Technicians open this lid, 50,000 of which are needed a year, to change the 6 mm thick cell in the back of a handheld meter, and it must stay shut in a 1 m fall. In mm from the case's seam (z), centre (x) and foot (y), it lies flush at z 14 in a 39×66.5 recess, 1.5 deep, from y 17.5 to 84; the bay below is 36 wide, and the cell, taped to the bay's floor, has its top at z 11.4. At the upper end the bay's wall has 7.6 wide windows at x ±10, under a rim at z 11.5; at the lower end the floor has an edge at y 17.6 with its underside at z 3.4, and outside the recess there is a 7.8×8.8 seat at (0, 14.8), z 11.1, with a hole for a 2 mm screw at (0, 14.3), and finger room 16 wide and 2.2 deep.

The lid hooks in at one end and snaps at the other, so it stays put while the screw is driven. It is an ABS injection moulding, 1.5 mm thick, with 0.25 mm of play round it.

Two hooks reach 1.25 mm under the upper rim. At the lower end, two arms 1 mm thick and 9 mm long carry 0.6 mm barbs that hold on 45 degree ramps. Passing the floor's edge bends them 0.55 mm, a strain of 1.5 x 1 x 0.55 / 9² = 1%, which ABS stands repeatedly. Together they hold only about 8 N. In a fall stopped within 2 mm, the 4 g lid pulls with 20 N, so an ear with a sunk screw carries that load.

Lips beside the ear leave a 1.1 mm gap for a fingernail. Hooks and barbs lie outside the plate's outline, where the mould reaches them from above without slides.

The model, in OpenSCAD:

```openscad
/* Battery cover. */

$fn = 96;
eps = 0.01;

DRAFT = 1;
RIB_DRAFT = 0.5;
SHUT_DRAFT = 3;
FACE_Z = 14;
CEILING = 11.5;
PLAY = 0.1;
CLEAR_D = 2.2;
WELL_D = 4.4;

BAY_W = 36;
BAY_Y0 = 17.5;
BAY_Y1 = 84;
BAY_FLOOR = 4.9;
BAY_WALL = 1.5;
LEDGE = 1.5;
BAY_L = BAY_Y1 - BAY_Y0;
BAY_Y = (BAY_Y0 + BAY_Y1) / 2;
BAY_UNDER = BAY_FLOOR - BAY_WALL;

COVER_T = 1.5;
COVER_PLAY = 0.25;
CLIP_X = 10;
CLIP_W = 6;
ARM_T = 1;
BARB = 0.6;
TAB_L = 1.5;
TAB_T = 1.2;
COVER_Z = FACE_Z - COVER_T;
COVER_Y0 = BAY_Y0 + COVER_PLAY;
COVER_Y1 = BAY_Y1 - COVER_PLAY;
CATCH_Z = BAY_UNDER + 0.1;

EAR_W = 7;
EAR_L = 8;
EAR_Y = 14.8;
EAR_Z = 11.1;
EAR_T = 1.2;
NAIL_W = 11;
NAIL_T = 1.1;
COVER_SCREW = [[0, EAR_Y - 0.5]];

// A block of w x h at z0 that narrows toward z1.
module block(w, h, y, z0, z1, r = 0, x = 0, slope = DRAFT) {
    length = abs(z1 - z0);
    inset = length * tan(slope);
    translate([x, y, z0])
        mirror([0, 0, z1 < z0 ? 1 : 0])
            if (r > 0)
                hull()
                    for (sx = [-1, 1], sy = [-1, 1])
                        translate([sx * (w / 2 - r), sy * (h / 2 - r), 0])
                            cylinder(h = length, r1 = r, r2 = r - inset);
            else
                linear_extrude(height = length, scale = [1 - 2 * inset / w, 1 - 2 * inset / h])
                    square([w, h], center = true);
}

// Round pins of diameter d at z0 that narrow toward z1.
// They start eps before z0, to open the face there.
module pins(places, d, z0, z1, slope = RIB_DRAFT) {
    h = abs(z1 - z0);
    for (p = places)
        translate([p[0], p[1], z0])
            mirror([0, 0, z1 < z0 ? 1 : 0])
                translate([0, 0, -eps])
                    cylinder(h = h + eps, r1 = d / 2 + eps * tan(slope), r2 = d / 2 - h * tan(slope));
}

// The tapered slice that a snap arm and a tab lie in.
module clip_room(x) {
    block(CLIP_W, 2 * BAY_L, BAY_Y, COVER_Z, 1, x = x, slope = SHUT_DRAFT);
}

module ear_well() {
    pins(COVER_SCREW, WELL_D, FACE_Z, EAR_Z + EAR_T);
}

y0 = COVER_Y0;
y1 = COVER_Y1;
catch = CATCH_Z;

// a snap arm, whose barb holds on a 45 degree ramp, and a tab
module clips() {
    for (side = [0, 1])
        mirror([side, 0, 0])
            intersection() {
                rotate([90, 0, 90])
                    linear_extrude(height = BAY_W, center = true) {
                        polygon([
                            [y0, COVER_Z],
                            [y0 - 0.1, catch],
                            [y0 - 0.1 - BARB, catch - BARB],
                            [y0 - 0.1 - BARB, catch - BARB - 0.3],
                            [y0, catch - 2.1],
                            [y0 + ARM_T - 0.1, catch - 2.1],
                            [y0 + ARM_T + 0.1, COVER_Z]
                        ]);
                        polygon([
                            [y1, COVER_Z],
                            [y1 - TAB_T, COVER_Z],
                            [y1 - TAB_T, CEILING - PLAY - TAB_T],
                            [y1 + TAB_L, CEILING - PLAY - TAB_T],
                            [y1 + TAB_L, CEILING - 0.4],
                            [y1, CEILING - PLAY]
                        ]);
                    }
                clip_room(CLIP_X);
            }
}

difference() {
    union() {
        block(BAY_W + 2 * (LEDGE - COVER_PLAY), y1 - y0, BAY_Y, COVER_Z, FACE_Z, 1, slope = 0);
        clips();
        // the screw's ear, and lips for a fingernail
        block(EAR_W, EAR_L, EAR_Y, FACE_Z, EAR_Z, 2);
        block(NAIL_W, EAR_L, EAR_Y, FACE_Z, FACE_Z - NAIL_T, 1, slope = 0);
    }
    ear_well();
    pins(COVER_SCREW, CLEAR_D + 0.4, EAR_Z, EAR_Z + EAR_T + eps);
}
```
